The water tank of a deburring machine stands in a drip tray of 304 sheet. This foot carries one corner of the tray on a levelling mount.

Heights are above the hall floor. The tray's flat underside is at 110 mm. The mount has an upright M20 stud under the middle of the foot. Its lower nut, on which the foot rests, ends at 30 mm, and the stud at 78 mm. A second nut, 30 mm across flats and 18 mm high, locks the foot from above. A fitter must be able to put it on and tighten it with the tray in place.

Water, tank and tray come to about 2,700 kg, or 675 kg a foot on average. Allow 8 kN for the worst one. The floor gets wet with water that holds 2 % rust inhibitor. Each machine has four feet, so we need 80 a year.

The foot fills the 80 mm between mount and tray, and has to leave room for a nut inside. A piece of rectangular tube does both: 120 × 80 × 5 mm, sawn 250 mm long. It is 304, like the tray it is welded to, and needs no paint on the wet floor.

- The lower wall has a Ø22 hole for the M20 stud.
- The stud ends 48 mm above the foot's underside, and the upper wall begins at 75 mm. The 18 mm nut therefore passes over the stud from the tube's open end.
- One side wall has a milled window of 120 × 52 mm. Its top edge is 69 mm up, so a ring spanner has 21 mm to pass over the stud.
- Beside the window 130 mm of wall remain. The weakest place is the lower wall, which bends round the mount's nut; it is to be tested under 8 kN.

The model, in CadQuery:

```python
"""Tray foot, about the tube's centre: z = 0 lies 40 mm above its underside, and 70 mm above the hall floor."""

import cadquery as cq

FOOT_W = 120
FOOT_H = 80
FOOT_WALL = 5
FOOT_L = 250


def box_tube(w, h, wall, length):
    outer = cq.Workplane("YZ").rect(w, h).extrude(length / 2, both=True).edges("|X").fillet(2 * wall)
    inner = (
        cq.Workplane("YZ")
        .rect(w - 2 * wall, h - 2 * wall)
        .extrude(length / 2, both=True)
        .edges("|X")
        .fillet(wall)
    )
    return outer.cut(inner)


spanner_window = (
    cq.Workplane("XZ", origin=(0, FOOT_WALL + 1 - FOOT_W / 2, 0))
    .center(0, 3)
    .rect(120, 52)
    .extrude(FOOT_W / 2)
    .edges("|Y")
    .fillet(6)
)
bolt_hole = cq.Workplane("XY").circle(22 / 2).extrude(-FOOT_H)

result = box_tube(FOOT_W, FOOT_H, FOOT_WALL, FOOT_L).cut(spanner_window).cut(bolt_hole)
```
